Three of these stand one behind another on a flat copper heat spreader and give its heat to ducted air. Each passes up to 115 W into 15 l/s of air, may run 25 K above that air and may cost 100 Pa. Measure from the spreader's top face and one long edge of it. The spreader is 80 mm wide. The duct's ceiling is 21.3 mm up at its lowest, and its side walls stand 1.15 mm outside the datum edge and 89.75 mm inside it. Along the air's path, clamp springs 7 mm in diameter, 65 mm between centres, bound the middle place. Each outer place runs from a spring to the spreader's end or to other fins, 58 mm or more. The part is soldered on, and the whole card must stay light. 300,000 a year are needed.

Much surface for little mass means thin aluminium fins, stamped with flanges and zipped together. Bare aluminium does not take soft solder readily, so the stack is nickel-plated.

Fins are 56 mm long, which leaves 1 mm to the springs at each end of the middle place, and 20.9 mm high, 0.4 mm below the ceiling's lowest points. Fifty fins at 1.8 mm pitch are 88.5 mm wide and nearly fill the duct, so little air slips past. Five of them overhang the spreader and get heat only through the flanges.

The surface is 50 × 2 × 56 × 20.9 mm² = 0.117 m². At about 65 W/m²K, 115 W needs 15 K, or roughly 20 K with the drop along each fin. Through the 1.5 mm gaps, air at 10 m/s loses about 60 Pa to wall friction. Entry and exit take roughly half of its 56 Pa dynamic pressure, some 30 Pa more. That makes about 90 Pa, within the 100 Pa but with little to spare.

The 0.3 mm flanges run the full length at foot and tip. They give a flat face for solder and close each channel.

The part in FreeCAD (millimetres):

```python
"""Fin stack.

X runs along the air's path, Y up from the spreader's top face and Z across the spreader.
The datum edge is at Z = 88.5.
"""

import FreeCAD as App
import Part
from FreeCAD import Vector

PLATE_TOP = 7
PAD_GAP = 1.5
CHAMBER_T = 3
CHAMBER_UNDER = PLATE_TOP + PAD_GAP
FIN_FOOT, FIN_TIP = CHAMBER_UNDER + CHAMBER_T, 32.4
FINS, FIN_T, FIN_PITCH, FIN_L = 50, 0.3, 1.8, 56

FIN_H = FIN_TIP - FIN_FOOT
STACK_H = (FINS - 1) * FIN_PITCH + FIN_T

# One opening between each pair of fins
openings = [
    Part.makeBox(
        FIN_L,
        FIN_H - 2 * FIN_T,
        FIN_PITCH - FIN_T,
        Vector(0, FIN_T, FIN_T + i * FIN_PITCH),
    )
    for i in range(FINS - 1)
]
result = Part.makeBox(FIN_L, FIN_H, STACK_H).cut(openings)

Part.show(result)
```
